A servomotor's rotor gets balanced to G 2.5 at 3,000 rpm by adding putty, and it needs a place for that putty at each end of its core. That makes 12,000 of these a year.

The part sits on the shaft against the end of the core. The seat is 45.06 in diameter, with two opposite keys, 8 wide, that run into this part's space and stand 3 above the seat. The core is 95 across, and its magnets reach out to 103. The finished rotor weighs some 7 kg and has to pass through a 105 bore. The front ring also stands against a 49 collar on the shaft, but nothing else holds the rear one in place, and both must stay tight at 117 °C. Don't let it draw flux from the magnets' ends.

Steel against the magnets' ends would short part of their field, so the ring is aluminium 5052-H32. It is stamped from 4 mm sheet, then bored, because a stamped bore is too coarse for this fit.

Aluminium outgrows the steel shaft by about 0.05 on this diameter at 117 °C. The bore is therefore 44.97 ±0.01, which is 0.09 tight when cold and keeps some 0.04 when hot. A 0.4 chamfer leads it onto the seat, and two opposite keyways clear the keys.

At 100 outside it laps the magnets' ends by 2.5 and still passes the 105 bore easily. Twelve slots, 17 long and 4.5 wide, take the putty on an 86.5 circle. They lie well out, where a little weight does most, and 30° steps let the balancer split a correction between neighbours.

Round holes of 5 on an 84 circle would be too small. Each would take 0.16 g of putty at 2 g/cm³, so a ring filled on one side would correct some 25 g·mm, while G 2.5 itself lets 28 remain at each end of a 7 kg rotor. A rotor whose mass lies more than about 0.015 off its axis couldn't be brought in, and glued magnets and a brake hub easily bring more than that. A slot takes 0.58 g, which gives some 96 g·mm and brings in a rotor up to about 0.035 off.

Round holes of 10 would hold as much, but they would open into the core's own holes, which reach out to 41 from the axis, and putty would be pushed through. The slots begin at 41, so the core closes them behind, and they leave a rim of 4.

The part in FreeCAD (millimetres):

```python
"""Balance ring. The slots take the balancing weights; the lead-in is at z = 0."""

import math
import FreeCAD as App
import Part
from FreeCAD import Vector

CORE_BORE = 45
CORE_KEY = (8, 7, 80)
CORE_KEY_DEPTHS = (4, 3.3)
BALANCE_D, BALANCE_T = 100, 4
BALANCE_CIRCLE, BALANCE_SLOT = 86.5, (17, 4.5)  # long, wide: outside the core's own holes, so that the core closes the slots behind
BALANCE_BORE = CORE_BORE - 0.03  # tighter than the core's bore of 45, since aluminium outgrows the shaft
KEY_PLAY = 0.04
UP = Vector(0, 0, 1)


def polar(r, angle):
    return r * math.cos(math.radians(angle)), r * math.sin(math.radians(angle))


def keyed_bore(bore, length, turns=(0,)):
    """A bore with two opposite keyways for each of the turns, which brings them onto the core's keys."""
    width = CORE_KEY[0] + KEY_PLAY
    height = CORE_BORE + 2 * CORE_KEY_DEPTHS[1]
    keys = Part.makeBox(width, height, length, Vector(-width / 2, -height / 2, 0))
    upright = [e for e in keys.Edges if e.BoundBox.ZLength > length / 2]
    keys = keys.makeFillet(0.25, upright)
    hole = Part.makeCylinder(bore / 2, length)
    return hole.multiFuse([keys.rotated(Vector(), UP, -turn) for turn in turns]).removeSplitter()


def tube(bore, d, length):
    return Part.makeCylinder(d / 2, length).cut(Part.makeCylinder(bore / 2, length))


def slot(long, wide, length):
    r = wide / 2
    x = long / 2 - r
    outline = Part.Wire([
        Part.LineSegment(Vector(-x, -r, 0), Vector(x, -r, 0)).toShape(),
        Part.Arc(Vector(x, -r, 0), Vector(x + r, 0, 0), Vector(x, r, 0)).toShape(),
        Part.LineSegment(Vector(x, r, 0), Vector(-x, r, 0)).toShape(),
        Part.Arc(Vector(-x, r, 0), Vector(-x - r, 0, 0), Vector(-x, -r, 0)).toShape(),
    ])
    return Part.Face(outline).extrude(Vector(0, 0, length))


BALANCE_PLACES = [
    App.Placement(Vector(*polar(BALANCE_CIRCLE / 2, 30 * k), 0), App.Rotation(UP, 30 * k + 90))
    for k in range(12)
]

ring = tube(BALANCE_BORE, BALANCE_D, BALANCE_T)
lead_in = [
    e for e in ring.Edges
    if isinstance(e.Curve, Part.Circle)
    and abs(e.Curve.Radius - BALANCE_BORE / 2) < 1e-4
    and abs(e.CenterOfMass.z) < 1e-4
]
ring = ring.makeChamfer(0.4, lead_in)
ring = ring.rotated(Vector(), UP, 90)  # the seam of the bore falls into a keyway
ring = ring.cut(keyed_bore(CORE_BORE - 1, BALANCE_T))
balance_slot = slot(*BALANCE_SLOT, BALANCE_T)
ring = ring.cut([balance_slot.transformed(place.toMatrix()) for place in BALANCE_PLACES])

result = ring
Part.show(result)
```
